- Fixed track of a small roller guide: it holds two steel shafts, and two carriages run between them.
- Datum: middle of the foot, y across, z up.
- Table: flat, with three M6 socket head screws (head 10 x 6 mm) from above, 10, 130 and 250 mm from one end of the 300 mm length.
- Shafts: 6 h6 x 300 mm, centres at y ±11, z 13.75. They must stay in without screws or glue.
- Rollers: 17 mm diameter, 8 mm wide, centred at z 13.75, with axes 0.77 mm either side of the middle. Their grooves run on the shafts' inner sides.
- Nothing on the carriages between the shafts comes below z 9.0. Their bodies start at z 19.5.
- A brake presses each shaft outward with up to 1,700 N over 14 mm.
- Strip of table: 52 mm wide. Indoors, with chips.
- 5,000 a year.

The section is the same over the whole 300 mm, so I extrude it in 6063-T6, saw it, anodise it black, and drill the holes afterwards.

The channel is 20 mm wide, which leaves 0.73 mm beside the rollers. Each shaft's centre lies 1 mm behind the wall. The shaft stands 2 mm into the channel for the roller's groove, and the seat's 5.66 mm mouth is too small for it to leave. To get the shaft in, the upper lip is extruded open and rolled shut afterwards.

The brake bends the floor most: 1,700 x 10 = 17,000 N·mm, about 130 MPa over a 14 mm length; it is untested at a counterbore.

The floor is 7.5 mm thick. Counterbores 5 mm deep leave 2.5 mm under the screw heads, whose tops end at 8.5 mm, 0.5 mm below the carriages' lowest point. The wall tops at 18.5 mm leave 1 mm under the bodies. Overall width is 46 mm.

CAD program (CadQuery, mm):

```python
"""Rail as finished, with the lips rolled shut on the seated shafts. The seats under and behind the shafts are extruded to size.
Only the lips are extruded 0.25 mm open, which is not drawn here."""

import cadquery as cq

MOUTH = 0.4  # chamfer at the mouth of a hole
EDGE = 0.5  # corner radius of the extrusions
RING_UP = 5.75
WIDTH, HEIGHT, BODY_H = 46, 32, 12.5
BODY_Z = HEIGHT - BODY_H
RAIL_L, RAIL_H, FLOOR_Z, CHANNEL_W = 300, 18.5, 7.5, 20
LAND_W, LIP_Z = 9.5, 17.4  # flat top of each wall, and the tip of the lip that is rolled onto the shaft
SHAFT_D = 6
SHAFT_Y = 11
SHAFT_Z = BODY_Z - RING_UP
BOLT_PITCH, BOLT_END, BOLT_COUNT = 120, 10, 3
BOLT_D = 6.6
BOLT_HEAD_D = 11
BOLT_HEAD_DEPTH = 5
BOLTS = [(RAIL_L / 2 - BOLT_END - k * BOLT_PITCH, 0) for k in range(BOLT_COUNT)]


def mirrored(half):
    """A section's corners (y, z) from those of its right half."""
    return half + [(-y, z) for y, z in reversed(half)]


shafts = (
    cq.Workplane("YZ")
    .pushPoints([(side * SHAFT_Y, SHAFT_Z) for side in (-1, 1)])
    .circle(SHAFT_D / 2)
    .extrude(RAIL_L / 2, both=True)
)

rail = (
    cq.Workplane("YZ")
    .polyline(mirrored([(WIDTH / 2, 0), (WIDTH / 2, RAIL_H), (WIDTH / 2 - LAND_W, RAIL_H),
                        (CHANNEL_W / 2, LIP_Z), (CHANNEL_W / 2, FLOOR_Z)]))
    .close()
    .extrude(RAIL_L / 2, both=True)
    .edges("|X")
    .fillet(EDGE)
    .cut(shafts)
)

rail = (
    rail.copyWorkplane(cq.Workplane("XY", origin=(0, 0, FLOOR_Z)))
    .pushPoints(BOLTS)
    .cboreHole(BOLT_D, BOLT_HEAD_D, BOLT_HEAD_DEPTH)
    .pushPoints(BOLTS)
    .cskHole(BOLT_HEAD_D, BOLT_HEAD_D + 2 * MOUTH, 90, depth=BOLT_HEAD_DEPTH)
)

result = rail
```
